- The barrel on which a reel winds 200 m of 6.5 mm tether, in 13.5 layers.
- Datum: the drum's middle on its axis; z towards the near flange, angles about z.
- End flanges: inner faces at z ±75.
- Four 10 mm tie rods inside, at 0, 90, 180 and 270 degrees, 52 mm from the axis. Each has an M4 cross thread at z 0, facing outward, to take the winding torque.
- The tether's inner end is clamped inside, against the near flange. It crosses the barrel at about 63 degrees, on a slant.
- Bare-drum winding speed: 0.53 m/s at 82 rpm.
- Tether tension: up to 200 N when a dead crawler is dragged home.
- Wet, gritty cable.
- 200 a year.

Speed sets the diameter. At 82 rpm, 0.53 m/s needs a winding radius of 62 mm. A 120 mm tube with the tether on it gives 63 mm, and the tie rods fit just inside a 3 mm wall.

The layers squeeze the tube. At 200 N each presses with 200 / (63 x 6.5) = 0.49 MPa. If none relieved the one beneath, 13.5 layers would give 6.6 MPa, and 6.6 x 60 / 3 = 132 MPa in the wall. 6063-T6 bears that; whether the tube stays round is to be tested.

I saw the tube to 150 mm, so its ends meet both flanges. A notch in the near end, 7.5 mm deep and from 48 to 77 degrees, lets the tether in on its slant, between two ties. It is open at the end, so the tether is laid in before the flange goes on. The tether bends over the edge at 77 degrees with the layers pressing on it, and a sharp edge there can cut the jacket. So the notch's edges are rounded to 1 mm, inside and out, which leaves 1 mm of flat between them in the 3 mm wall. The corners of its floor have a radius of 2 mm, so that the rounding runs through them without a break.

Four countersunk M4 screws at mid-length join the tube to the ties. Their heads lie below the surface, clear of the first layer.

The part in CadQuery (millimetres):

```python
"""Drum core. The tether's inner end is laid into the notch before the near flange goes on"""

from math import cos, radians, sin
import cadquery as cq

CLEARANCE = {2: 2.4, 2.5: 2.9, 3: 3.4, 4: 4.5, 5: 5.5, 6: 6.6, 8: 9, 12: 13.5}
SUNK_HEAD = 2.24  # ISO 10642, times the thread
DRUM_HALF = 75
CORE_D = 120
CORE_WALL = 3
CORE_NOTCH = (48, 77)
CORE_NOTCH_DEPTH = 7.5
CORE_NOTCH_CORNER, CORE_NOTCH_EDGE = 2, 1  # radii of its floor's corners, and of the edges that the tether touches


def polar(r, angle, about=(0, 0)):
    return (about[0] + r * cos(radians(angle)), about[1] + r * sin(radians(angle)))


def sunk(d, depth, bore=None):
    """The seat of a countersunk screw."""
    r, head = (bore or CLEARANCE[d]) / 2, SUNK_HEAD * d / 2
    return (
        cq.Workplane("XZ")
        .polyline([(0, 2), (head + 2, 2), (r, r - head), (r, -depth), (0, -depth)])
        .close()
        .revolve(360, (0, 0, 0), (0, 1, 0))
    )


CORE_SCREWS = range(0, 360, 90)  # take the torque from the ties


def drum_core_blank():
    return (
        cq.Workplane("XY", origin=(0, 0, -DRUM_HALF))
        .circle(CORE_D / 2)
        .circle(CORE_D / 2 - CORE_WALL)
        .extrude(2 * DRUM_HALF)
    )


def on_notch_floor(kind):
    floor = DRUM_HALF - CORE_NOTCH_DEPTH
    return lambda e: e.geomType() == kind and abs(e.Center().z - floor) < 1e-3


notch = (
    cq.Workplane("XY", origin=(0, 0, DRUM_HALF))
    .polyline([(0, 0), *[polar(CORE_D, a) for a in CORE_NOTCH]])
    .close()
    .extrude(-CORE_NOTCH_DEPTH)
)

core = drum_core_blank().cut(notch)
core = core.edges().filter(on_notch_floor("LINE")).fillet(CORE_NOTCH_CORNER)
# from the floor's two arcs the rounding runs on through the corners and up both sides
core = core.edges().filter(on_notch_floor("CIRCLE")).fillet(CORE_NOTCH_EDGE)

seat = sunk(4, 2 * CORE_WALL).rotate((0, 0, 0), (0, 1, 0), 90).translate((CORE_D / 2 - 0.3, 0, 0))
for a in CORE_SCREWS:
    core = core.cut(seat.rotate((0, 0, 0), (0, 0, 1), a))

result = core
```
